This is the double-acting piston of a pneumatic three-jaw gripper. It pulls a steel wedge to close the jaws and pushes it to open them.

Heights are from the inner face of the base cover, where the piston rests with the jaws shut. The cylinder is 52 mm in bore. The upper stop, at 20.5 mm, is a boss of 22 mm diameter round the wedge's stem. The stroke must be 5.7 mm. Air enters from the side through 2.5 mm holes centred at 3 mm and 22 mm.

The stem is 13.94 mm in diameter. Its flat end is at 12.8 mm with the jaws shut, and has an M5 thread 10 mm deep for a cap screw from below. No air may leak past that screw.

Pressure is up to 7 bar, with half a million grips a year. The cylinder is greased and closed to coolant. Make 600 a year.

Between the stops there is 20.5 mm; less the 5.7 mm stroke, the piston is 14.8 mm high. Its disc is 9.8 mm thick. Below it an 18 mm boss, 5 mm long, meets the cover first and keeps the disc 0.75 mm above the lower air hole, so air can always get under it.

The rim is 51.8 mm, 0.1 mm a side clear of the bore. A groove of 47.6 mm root and 3.4 mm width takes a 2.5 mm O-ring, squeezed by 12 %.

The stem sits 2 mm deep in a 14 mm seat that centres it. A small ring under its end stops leakage along the screw, whose head is sunk in the boss. Closing at 7 bar pulls with 1,380 N; the 6.5 mm of metal over the head shears at 1,380 / (π × 8.5 × 6.5) = 8 MPa. Aluminium is ample and keeps the moving mass low.

It is turned from 6061-T6 bar. Rim, groove and stem seat are cut in one chucking, so they run true to each other.

The model, in CadQuery:

```python
"""Gripper piston, as it stands with the jaws shut. Z = 0 is 4 mm below the inner face of the base cover, so each Z is the brief's height plus 4."""

import cadquery as cq

CLEAR = {2: 2.2, 2.5: 2.9, 3: 3.4, 4: 4.5, 5: 5.5, 8: 9}  # ISO 273 clearance holes
LEAD, SMALL_LEAD = 0.5, 0.3  # lead-ins of seats and spigots
SEAL_RECESS, RING_SEAT_D = 0.8, 9.1  # the seat of the 7 x 1 O-ring under the stem's end; as wide as that of an M5 screw's head
STEM_D = 14
CYLINDER_D = 52
CYLINDER_TOP = 24.5
BASE_T = 4
WEDGE_STROKE = 5.7
STEM_END = 16.8
DISC_D, DISC_BOTTOM, DISC_BOSS_D, DISC_SCREW_SEAT = 51.8, 9, 18, 9.5
DISC_TOP = CYLINDER_TOP - WEDGE_STROKE
DISC_SEAL_Z, DISC_SEAL_W, DISC_SEAL_ROOT = 14, 3.4, 47.6


def turned(points):
    """A round piece, from the (diameter, z) points of its half section."""
    return cq.Workplane("XZ").polyline([(d / 2, z) for d, z in points]).close().revolve(360, (0, 0), (0, 1))


def gripper_piston_profile():
    return [(DISC_D - 2 * LEAD, DISC_TOP), (DISC_D, DISC_TOP - LEAD), (DISC_D, DISC_BOTTOM + LEAD), (DISC_D - 2 * LEAD, DISC_BOTTOM), (DISC_BOSS_D, DISC_BOTTOM), (DISC_BOSS_D, BASE_T + LEAD), (DISC_BOSS_D - 2 * LEAD, BASE_T)]


groove = (
    cq.Workplane("XY", origin=(0, 0, DISC_SEAL_Z))
    .circle(CYLINDER_D / 2)
    .circle(DISC_SEAL_ROOT / 2)
    .extrude(DISC_SEAL_W / 2, both=True)
)

piston = (
    turned([(CLEAR[5], DISC_TOP), *gripper_piston_profile(), (CLEAR[5], BASE_T)])
    .cut(groove)
    .faces(">Z").workplane(origin=(0, 0, 0))
    .circle(STEM_D / 2).cutBlind(-(DISC_TOP - STEM_END))
    .faces(">Z").edges(cq.selectors.RadiusNthSelector(0)).chamfer(SMALL_LEAD)
    .faces(">Z").workplane(origin=(0, 0, 0))
    .circle(RING_SEAT_D / 2).cutBlind(-(DISC_TOP - STEM_END + SEAL_RECESS))
    .faces("<Z").workplane(origin=(0, 0, 0))
    .circle(RING_SEAT_D / 2).cutBlind(-(DISC_SCREW_SEAT - BASE_T))
)

result = piston
```
